Rotor shaft for a 400 W servo motor, 3.8 N m peak at up to 3,000 rpm. Positions are in mm from the drive end.

The drive end is a plain 14 h6, clamped in a slit sleeve that covers the first 25 mm. A 15 x 35 x 11 bearing sits at 31.5 to 42.5 and must hold the shaft endways in both directions. The magnet rotor, bore 16 and 40 long, sits at 53 to 93 and is pressed on. A 12 x 28 x 8 bearing sits at 105 to 113 and floats in its housing. An encoder hub with an 8 mm bore, 6.5 deep and chamfered 0.3 at its mouth, rests against a face at 120.5. One M4 screw in the shaft's end holds it by friction alone, because the hub is turned to phase the encoder before tightening.

The parts can only be fitted from the two ends. The inside of the motor is dry and hot. Yearly need: 2,000.

Stress doesn't decide much here: at the 13.5 mm relief behind the drive end, 3.8 N m gives 8 MPa. Plain C45 is enough, turned in two set-ups and ground between centres so that all seats share one axis. At the encoder end the sharp mouth of the M4 thread couldn't carry the shaft true, so it has a 60 degree countersink, 5.5 mm across. This leaves a rim of 0.7 mm on the stub's end face, and 8.7 of the thread's 10 mm.

The diameters rise from both ends to a 19 mm shoulder. The front bearing passes over 14 mm onto 15, and the rotor passes over 12 and 15 mm onto 16, so nothing is forced over a finished seat. A circlip in front of the first bearing holds the shaft the other way. The bearing seats are 0.006 mm over size and the rotor's seat 0.03.

At the encoder end an 8 mm stub, 6 mm long, centres the hub and stays short of its bore's floor. The hub is pulled against an 11.5 mm neck. Its ring of contact is about 28.5 mm², which a 2.5 kN screw loads to 88 MPa.

CAD program (build123d, mm):

```python
"""Motor shaft."""

import math
from build123d import *

PITCH = {2: 0.4, 3: 0.5, 4: 0.7, 5: 0.8, 6: 1.0}  # ISO metric coarse
POINT = math.tan(math.radians(31))  # depth of a 118 degree drill point for each mm of radius
INPUT_BEARING = (20, 42, 12)  # 6004
NOSE_BEARING = (8, 22, 7)  # 608
FRONT_BEARING = (15, 35, 11)  # 6202
REAR_BEARING = (12, 28, 8)  # 6001
INPUT_SEAL = (19, 27, 4)  # a grease seal without a spring, for little drag
SHAFT_CLIP = {8: (7.6, 0.9, 0.8), 15: (14.3, 1.1, 1), 17: (16.2, 1.1, 1), 20: (19, 1.3, 1.2), 22: (21, 1.3, 1.2)}  # DIN 471: groove diameter, groove width, thickness
K5, SMALL_K5, H6 = 0.006, 0.004, 0.01  # over size in a bearing, and in one of 10 or less; play at a shaft's end or round an outer ring
PRESS, SLIP = 0.03, 0.03  # over size in a hub, under size in a pilot
LEAD_IN = 0.5
CENTRE_HOLE_D = 3  # 60 degrees
THREAD_CENTRE_D = 5.5  # likewise, at the mouth of the encoder end's thread
RELIEF_W, RELIEF_DEPTH = 1.5, 0.25  # run-out for the wheel at a ground shoulder
CENTRES = 45
MODULE = 0.8
INPUT_TEETH = 12
WHEEL_TEETH = 96
SHIFT = 0.35
RATIO = WHEEL_TEETH / INPUT_TEETH
INPUT_FACE = 20
COLLAR_W = 12
RECESS_L = 1.5
SLEEVE_D = 17
SLEEVE_END = 3
NOSE_END, NECK_D, NECK_L, INPUT_SHOULDER_D, INPUT_SHOULDER_L = 2, 8.4, 13, 24, 3
CLIP_LAND_L, SEAL_TRACK_L, SLEEVE_ROOT_D, SLEEVE_ROOT_L = 3.5, 9.5, 18, 18.5
MOTOR_PILOT_H = 3
MOTOR_SHAFT_D = 14
MOTOR_SHAFT_L = 30
FRONT_L = 18.5
FRAME_L = 53.5
FRONT_SEAT = 1.5
REAR_SEAT = 12
WAVE_GAP = 1
STACK_L = 40
STACK_START = 4.5
ROTOR_BORE = 16
ROTOR_SHOULDER_D = 19
STUB_D, STUB_L, TAIL_NECK_D, TAIL_NECK_L = 8, 6, 11.5, 7.5
HUB_SCREW_L = 12
X_STATOR = FRONT_L + STACK_START
X_REAR = FRONT_L + FRAME_L
X_REAR_BEARING = X_REAR + REAR_SEAT - WAVE_GAP - REAR_BEARING[2]
HUB_THREAD_L = HUB_SCREW_L - 2
CENTRE = [(0, 0)]


def slope(angle):
    return math.tan(math.radians(angle))


INPUT_STEPS = [
    (NOSE_BEARING[0] + SMALL_K5, NOSE_END + NOSE_BEARING[2], "+"),
    (2 * CENTRES / (RATIO + 1) + 2 * MODULE * (1 + SHIFT), INPUT_FACE, ""),
    (NECK_D, NECK_L, ""),
    (INPUT_SHOULDER_D, INPUT_SHOULDER_L, ""),
    (INPUT_BEARING[0] + K5, INPUT_BEARING[2] + CLIP_LAND_L, "-"),
    (INPUT_SEAL[0], SEAL_TRACK_L, "-"),
    (SLEEVE_ROOT_D, SLEEVE_ROOT_L, ""),
    (SLEEVE_D - SLIP, COLLAR_W - RECESS_L + SLEEVE_END, "-"),
]
MOTOR_STEPS = [
    (MOTOR_SHAFT_D - H6, MOTOR_SHAFT_L - MOTOR_PILOT_H - 1, "+"),
    (FRONT_BEARING[0] + K5, 1 + MOTOR_PILOT_H + FRONT_SEAT + FRONT_BEARING[2], "+"),
    (ROTOR_SHOULDER_D, X_STATOR - FRONT_SEAT - FRONT_BEARING[2], ""),
    (ROTOR_BORE + PRESS, STACK_L, "-"),
    (ROTOR_BORE - 1, X_REAR_BEARING - X_STATOR - STACK_L, ""),
    (REAR_BEARING[0] + K5, REAR_BEARING[2], "-"),
    (TAIL_NECK_D, TAIL_NECK_L, ""),
    (STUB_D - H6, STUB_L, "-"),
]
INPUT_L, MOTOR_L = (sum(length for _, length, _ in steps) for steps in (INPUT_STEPS, MOTOR_STEPS))
FRONT_CLIP = (FRONT_BEARING[0], FRONT_SEAT, -1)


def half_section(points):
    """A turned outline from (diameter, z) points."""
    return Face(Wire.make_polygon([(d / 2, 0, z) for d, z in points]))


def shaft_outline(steps, stock=0.0):
    """(diameter, z) along a stepped shaft with its edges broken; stock is left on the ground seats."""
    points, z = [], 0
    sizes = [0, *(d for d, _, _ in steps), 0]
    for (d, length, ground), before, after in zip(steps, sizes, sizes[2:]):
        more = stock if ground else 0
        first, last = ((d - other) / 2 if d - other < 1.2 else min(LEAD_IN, (d - other) / 5) for other in (before, after))
        points += [(d - 2 * first, z), (d + 2 * more, z + first + more)] if first > 0 else [(d + 2 * more, z)]
        z += length
        points += [(d + 2 * more, z - last - more), (d - 2 * last, z)] if last > 0 else [(d + 2 * more, z)]
    return [point for point, following in zip(points, points[1:] + [(0, 0)]) if math.dist(point, following) > 1e-6]


def shaft_reliefs(steps):
    """(floor diameter, start) of the run-out at each ground shoulder."""
    reliefs, z = [], 0
    for d, length, ground in steps:
        if ground:
            reliefs.append((round(d) - 2 * RELIEF_DEPTH, z if ground == "-" else z + length - RELIEF_W))
        z += length
    return reliefs


def clip_groove(clip, shaft_start):
    """(floor diameter, start, width) of a circlip's groove in the shaft that begins at that station."""
    size, face, side = clip
    floor_d, width, _ = SHAFT_CLIP[size]
    return floor_d, face - shaft_start - (width if side < 0 else 0), width


def hollow(points, places=CENTRE):
    """Cuts a turned hollow, given as (diameter, z) points, which it joins to the axis at both ends."""
    cutter = Solid.revolve(half_section([(0, points[0][1]), *points, *([(0, points[-1][1])] if points[-1][0] else [])]), 360, Axis.Z)
    with Locations(*places):
        add(cutter, mode=Mode.SUBTRACT)


def tap_drill(size, thread_l):
    """Diameter and full depth of the hole under a blind thread."""
    return round(size - PITCH[size], 1), thread_l + 2.5 * PITCH[size]


def tapped(size, mouth, thread_l, places=CENTRE):
    """A blind thread from z = mouth; thread_l is negative toward -Z."""
    way = math.copysign(1, thread_l)
    core, depth = tap_drill(size, abs(thread_l))
    hollow([(size, mouth), (size, mouth + thread_l), (core, mouth + thread_l), (core, mouth + way * depth), (0, mouth + way * (depth + core / 2 * POINT))], places)


def groove(floor_d, z, width):
    revolve(half_section([(floor_d, z), (floor_d + 8, z), (floor_d + 8, z + width), (floor_d, z + width)]), Axis.Z, mode=Mode.SUBTRACT)


def stepped_shaft(steps):
    outline = shaft_outline(steps)
    revolve(half_section([(0, 0), *outline, (0, outline[-1][1])]), Axis.Z)
    for floor_d, z in shaft_reliefs(steps):
        groove(floor_d, z, RELIEF_W)


def centre_hole():
    hollow([(CENTRE_HOLE_D, 0), (0, CENTRE_HOLE_D / 2 / slope(30))])


with BuildPart() as shaft:
    stepped_shaft(MOTOR_STEPS)
    centre_hole()
    groove(*clip_groove(FRONT_CLIP, -MOTOR_SHAFT_L))
    tapped(4, MOTOR_L, -HUB_THREAD_L)
    hollow([(THREAD_CENTRE_D, MOTOR_L), (0, MOTOR_L - THREAD_CENTRE_D / 2 / slope(30))])

result = shaft.part
```
